Cables and air hoses, in a greased bundle about 12 mm thick, leave a thin steel tube inside a robot's elbow, run on for some 50 mm and turn back, twisting up to 170° either way. The tube is 17.9 mm outside with a 17 mm bore, and its raw sawn end would cut them. This part guards that end and must stay on without screws or glue. Screw heads on a pulley spin round the tube, up to 11.5 mm short of its end. Each arm has one, and 1,000 arms are built a year.

The bundle rubs here with every turn of the joint, so I want a slippery material that is kind to hoses: acetal. The mouth is a sleeve that presses over the tube, bored 17.8 mm for a 0.1 mm grip. Acetal gives enough for that without splitting, with a wall of 3.6 mm under its 25 mm outside diameter.

The sleeve covers 9 mm of the tube, which leaves 2.5 mm to the spinning screw heads. Past the tube's end the bore steps in to 17 mm, level with the tube's own, so the sawn face is covered and the bundle meets no ledge. It then opens with a 3 mm radius. The tube's inner edge lies bare in the bore, though, and a burr on it would cut the hoses. So I ask the tube's designer to have that edge deburred and rounded by 0.2 mm before the mouth is pressed on. The tube's wall of 0.45 mm has room for that, and the mouth fits it as it is. The whole part is 12.5 mm long and is turned from rod.

CAD program (CadQuery, mm):

```python
"""Tube mouth."""

import cadquery as cq

TUBES = {4: (17.9, 17, 30, 34, 86)}  # outside, bore, head, flange, length past the output face
MOUTH_D, MOUTH_SOCKET, MOUTH_FLARE = 25, 9, 3
EDGE = 0.3


def tube_mouth():
    """A bell that covers the sawn face of tube 4, whose inner edge must first be rounded by 0.2; z = 0 lies on the tube's end."""
    (outside, bore, *_), end = TUBES[4], MOUTH_FLARE + 0.5
    return (
        cq.Workplane("XY", origin=(0, 0, -MOUTH_SOCKET))
        .circle(MOUTH_D / 2)
        .extrude(MOUTH_SOCKET + end)
        .faces("<Z")
        .workplane()
        .cboreHole(bore, outside - 0.1, MOUTH_SOCKET)
        .faces(">Z")
        .edges(cq.selectors.RadiusNthSelector(0))
        .fillet(MOUTH_FLARE)
        .faces(">Z")
        .edges(cq.selectors.RadiusNthSelector(-1))
        .chamfer(EDGE)
        .faces("<Z")
        .edges()
        .chamfer(EDGE)
    )


result = tube_mouth()
```
